Connects a flexible metal spout to the plastic elbow of a parts washer's pump.

- Below: a G1/4 port in glass-filled polypropylene. Its first 3.5 mm have no thread, then thread runs to 16 mm deep. Its face has a recess 16.8 mm wide and 1.2 mm deep for a 13 x 1.5 mm O-ring. The elbow is 20 mm in diameter with an 8.5 mm bore.
- Above: a chromed gooseneck hose of stainless steel 304, 12 mm outside and 9.5 mm inside, with a plain end.
- The user pushes the spout about with up to 20 N, as much as 0.6 m above the port when it is straightened: 12 N m.
- Water-based cleaner at 0.3 bar; no narrower passage than the elbow's.
- It is screwed in with a spanner, and is in plain sight.
- 20,000 a year.

One end screws into plastic, the other must hold the plain end of a stainless steel hose. I solder the hose, so brass C360 suits: it solders, cuts quickly and takes chrome. The piece is turned from 19.05 mm hexagon bar, which leaves the spanner flats without milling.

The hexagon is 8 mm high. Its lower face covers the O-ring's recess and stops on the elbow, so the seal's squeeze is fixed. The thread is 12 mm long. Past the port's plain 3.5 mm, about 8 mm of it engages.

The bore is 8.5 mm, like the elbow's. At the thread's root, 11.4 mm across, 12 N m gives about 120 MPa, which drawn brass bar bears.

Above the hexagon a ferrule of 14.5 mm holds a socket 12.1 mm wide and 14 mm deep. That leaves 0.05 mm a side for the solder to creep in, over some 530 mm². Socket and thread stay free of chrome. So must the hose's last 14 mm, and its stainless steel needs an acid flux made for it, rinsed off afterwards.

The part in build123d (millimetres):

```python
"""Spout stem."""

from build123d import *

G14 = 13.16
BORE = 8.5
HEX, STEM_THREAD, STEM_HEX, FERRULE_D, FERRULE_L = 19.05, 12, 8, 14.5, 14
HOSE_D = 12
SOCKET_D = HOSE_D + 0.1
UP, DOWN = (Align.CENTER, Align.CENTER, Align.MIN), (Align.CENTER, Align.CENTER, Align.MAX)


def pierce(places, d, depth=8):
    with Locations(*places):
        Cylinder(d / 2, depth, mode=Mode.SUBTRACT)


def hexagon(flats, height):
    with BuildPart() as p:
        with BuildSketch():
            RegularPolygon(flats / 2, 6, major_radius=False)
        extrude(amount=height)
    return p.part


with BuildPart() as p:
    add(hexagon(HEX, STEM_HEX))
    Cylinder(G14 / 2, STEM_THREAD, align=DOWN)  # G1/4 male
    Cylinder(FERRULE_D / 2, STEM_HEX + FERRULE_L, align=UP)
    chamfer(p.edges().group_by(Axis.Z)[0], 1)
    Hole(BORE / 2)
    pierce([Pos(0, 0, STEM_HEX + FERRULE_L)], SOCKET_D, 2 * FERRULE_L)

result = p.part
```
